A warehouse crane is steadied by eight plastic-treaded rollers that run along its floor and upper rails. Each needs a core between tread and bearing.

- Bearing: double-row ball bearing, 35 × 72 × 27 mm. Its outer ring turns with the core and must be held both ways.
- Datum: the bearing's back face. A fixed collar of 48 mm diameter ends there and must not be touched.
- Tread: polyamide, bore 85.9 mm, from 3 mm behind the datum to 35 mm in front. Behind the core it has a 2 mm lip with a 75.9 mm bore.
- Load: 1.2 kN radial, at up to 3 m/s on a tread of 150 mm.
- The tread must not creep at 40 °C or in damp air.
- 160 a year.

Polyamide loses its grip on a bearing as it warms and takes up water, so the bearing gets a steel seat. I turn the hub from C45 bar; 160 a year needs no forging.

The bore is 71.98 mm, 0.02 under the bearing, for a light press fit. Behind it a 3 mm shoulder with a 62 mm bore stops the outer ring and clears the 48 mm collar by 7 mm all round. In front, a groove of 75 mm diameter and 2.65 mm width takes a standard circlip. The bearing goes in from one side and comes out the same way.

The outside is 86 mm, 0.1 over the tread's bore, and is knurled after turning so that the tread is held by shape as well as by pressure. That leaves a 7 mm wall, or 5.5 mm at the groove, ample for 1.2 kN. The hub is 38 mm wide, which fills the tread's bore, and 1 mm chamfers lead it in.

The part in FreeCAD (millimetres):

```python
"""Roller hub, about Z. The bearing's back face, the datum, lies at z = 14, and the front is toward +Z."""

import FreeCAD as App
import Part
from FreeCAD import Vector

STEEL_GRIP = 0.02
BEARING_OUTSIDE, BEARING_WIDTH = 72, 27  # 3207
ROLLER_W = 40
ROLLER_GAP = 9
ROLLER_HUB_D, TREAD_LIP = 86, 2  # a PA6 tread sits on a steel hub, whose knurl keeps its hold when the tread is warm and damp
COLLAR_H = 14


def spun(profile):
    """A body of revolution about Z through (diameter, z)."""
    points = [Vector(d / 2, 0, z) for d, z in profile]
    face = Part.Face(Part.makePolygon(points + points[:1]))
    return face.revolve(Vector(0, 0, 0), Vector(0, 0, 1), 360)


d = ROLLER_HUB_D
z0 = ROLLER_GAP + TREAD_LIP
edge = 1

z1, seat, clip = ROLLER_GAP + ROLLER_W, BEARING_OUTSIDE - STEEL_GRIP, COLLAR_H + BEARING_WIDTH
hub = spun([(seat - 10, z0), (d - 2 * edge, z0), (d, z0 + edge), (d, z1 - edge), (d - 2 * edge, z1), (seat + 2, z1), (seat, z1 - 1), (seat, COLLAR_H), (seat - 10, COLLAR_H)])
hub = hub.cut(Part.makeCylinder(75 / 2, 2.65, Vector(0, 0, clip)))  # DIN 472 groove

result = hub
Part.show(result)
```
